The puppy needs a tail that a toddler can grab, chew and fall on. It should be plump, curved and soft, and stand no more than 75 mm above its seat.

Datum: the seat, at the bottom of a pocket in the body's back, with x across the body, y toward its front and z along the tail. The pocket is sunk upright into the body, and the tail leans back 25° from that. At the seat the pocket is 22 mm wide, and its front wall stands 7.4 mm from the tail's axis and leans away from it. The side walls are about 5 mm high beside the axis. Behind, the pocket is open: the seat runs out through the body's skin about 10 mm from the axis. Below it the wall is 2 mm thick, with a round hole of 14.16 mm that has two flats 11.56 mm apart. Under the wall, from z -2 to -3.8, a flat fork slides in from the side and must lock the tail. Its opening is 11.5 mm round, with flats 8.9 mm apart.

The tail must stay on, and not turn, under 90 N along its axis or 90 N sideways at its thick end. Small parts must not come off. 150,000 a year.

Soft, hollow and in one piece points to blow moulding in flexible PVC. A toddler will chew it, so the PVC must be a toy grade, free of the phthalates that are restricted in toys. The mould parts lengthwise, and the wall is 1.5 mm.

A slim stalk grows into a ball 39 mm across, whose top is 65 mm above the seat. The thick end gives a hand something to hold and leaves no point to fall on.

The neck is 14 mm round with flats 11.4 mm apart, which fill the hole and stop it turning. A groove 1.3 mm deep starts just under the wall and takes the fork. The inside follows the groove, so the wall stays 1.5 mm there too. With roughly 45 mm² of section, a 90 N pull gives about 2 MPa. But what holds the tail is the soft lip below the fork, 1.3 mm wide and hollow behind. It may curl inward and slip through before the neck tears, so the pull needs a test too.

Sideways, 90 N at the ball, 45 mm up, brings about 4 N m. The root sits about 5 mm deep between the pocket's side walls, a little over 2 mm clear of each, so its side can lean on one as the soft neck gives; this needs a test. Pulled to the rear it finds no wall, so it must be tested that way too. The neck stays open where the blowing spigot is cut off, inside the body.

The part in CadQuery (millimetres):

```python
"""Tail. The wall follows the neck's groove."""

import math
import cadquery as cq

SKIN_DRAFT = 1.5
LIP = 1.5
FLOOR = 2


def lobe(x, y, a, b, above, below=None, blend=6):
    """A rounded mass on a parting plane: centre and half axes of its outline, and on each side its (height, depth of the cap).
    blend is the width of the fillet to the masses before it."""
    caps = [(top, min(cap, top - LIP)) for top, cap in (above, below or above)]
    return x, y, a, b, blend, caps


TAIL = [lobe(0, 39, 19.5, 19.5, (20.5, 20.5)), lobe(0, 24, 14, 24, (18, 18), (9, 9), blend=14), lobe(0, 0, 8.8, 24, (7.4, 7.4), blend=9)]
TAIL_WALL = 1.5
TAIL_SUNK = 6.5
TAIL_NECK, TAIL_FLATS, TAIL_GROOVE, TAIL_STUB = 14, 11.4, 1.3, 6  # the groove's depth
TAIL_CLIP = (18.4, 15.8, 1.8)
TAIL_TIP = 0.005  # radius of the last ring


def rounded_max(a, b, blend):
    return max(a, b) + max(1 - abs(a - b) / blend, 0) ** 3 * blend / 6


def sculpt(lobes, side):
    """The blended lobes on one side of their parting plane, with draft: gives the distance outside them at x, y and height h."""
    rows = [(*row[:5], *row[5][side < 0]) for row in lobes]
    slope = math.tan(math.radians(SKIN_DRAFT))

    def outside(x, y, h):
        gap = None
        for cx, cy, a, b, blend, top, cap in rows:
            u, v, w = abs(x - cx) / a + 1e-9, abs(y - cy) / b + 1e-9, max(h - top + cap, 0) / cap + 1e-9
            q = math.hypot(u, v, w)
            d = (q - 1) * q / math.hypot(u / a, v / b, w / cap)
            gap = d if gap is None or d < gap - blend else gap if d > gap + blend else -rounded_max(-gap, -d, blend)
        return gap + slope * h

    return outside


def crossing(distance, start=0.0):
    """Walks out from inside to where the distance is nil."""
    low = start
    while distance(low + 2) < 0:
        low += 2
    high = low + 2
    for _ in range(16):
        middle = (low + high) / 2
        low, high = (middle, high) if distance(middle) < 0 else (low, middle)
    return low


def loop(points):
    """A smooth level ring through the points. Its ends meet at a fifth of a degree, so that a loft keeps its rings in step."""
    p = [cq.Vector(*point) for point in points]
    way = (p[1] - p[-1]) * (2 / 3) - (p[2] - p[-2]) * (1 / 12)
    c, s = polar(1, 0.2)
    turned = cq.Vector(way.x * c - way.y * s, way.x * s + way.y * c, way.z)
    edge = cq.Edge.makeSpline([*p, p[0]], tangents=[turned, way], parameters=[float(k) for k in range(len(p) + 1)], scale=False)
    return cq.Wire.assembleEdges([edge])


def polar(r, angle):
    return r * math.cos(math.radians(angle)), r * math.sin(math.radians(angle))


TAIL_FORM = {s: sculpt(TAIL, s) for s in (1, -1)}


def tail_blob(inset):
    """Lofted through rings across the stalk and the ball."""
    def outside(x, y, h):
        return TAIL_FORM[1 if h > 0 else -1](x, y, abs(h)) + inset

    def ring(y, radius):
        points = []
        for k in range(24):
            c, s = polar(1, 15 * k)
            r = radius(c, s)
            points.append((r * c, -r * s, y + TAIL_SUNK))
        return loop(points[::-1])

    start, tip = inset - TAIL_SUNK, crossing(lambda y: outside(0, y, 0), 30)
    stations = [start + (tip - start) * math.sin(math.pi / 2 * k / 24) for k in range(24)]
    rings = [ring(y, lambda c, s: crossing(lambda r: outside(r * c, y, r * s))) for y in stations]
    return cq.Solid.makeLoft([*rings, ring(tip, lambda c, s: TAIL_TIP)])


def tail_section(inset, z):
    """The neck; its flats keep the tail from turning."""
    r, y = TAIL_NECK / 2 - inset, TAIL_FLATS / 2 - inset
    x = math.sqrt(r**2 - y**2)
    return (
        cq.Workplane("XY", origin=(0, 0, z))
        .moveTo(x, -y)
        .threePointArc((r, 0), (x, y))
        .lineTo(-x, y)
        .threePointArc((-r, 0), (-x, -y))
        .close()
    )


def tail_neck(length):
    bottom, width = -FLOOR - TAIL_CLIP[2] - 0.06, TAIL_CLIP[2] + 0.06
    groove = tail_section(-1, bottom).extrude(width).cut(tail_section(TAIL_GROOVE, bottom).extrude(width))
    return tail_section(0, -length).extrude(length).cut(groove)


low, high = -FLOOR - TAIL_CLIP[2], -FLOOR
throat = [(-TAIL_STUB, 0), (low - TAIL_WALL, 0), (low - 0.6, TAIL_GROOVE), (high + 0.5, TAIL_GROOVE), (high + TAIL_WALL, 0), (0.6, 0), (TAIL_WALL + 0.1, -0.8)]
bore = cq.Solid.makeLoft([tail_section(TAIL_WALL + inward, z).val() for z, inward in throat], True)

result = (
    cq.Workplane(obj=tail_blob(0))
    .cut(cq.Workplane(obj=tail_blob(TAIL_WALL)))
    .union(tail_neck(TAIL_STUB))
    .cut(cq.Workplane(obj=bore))
)
```
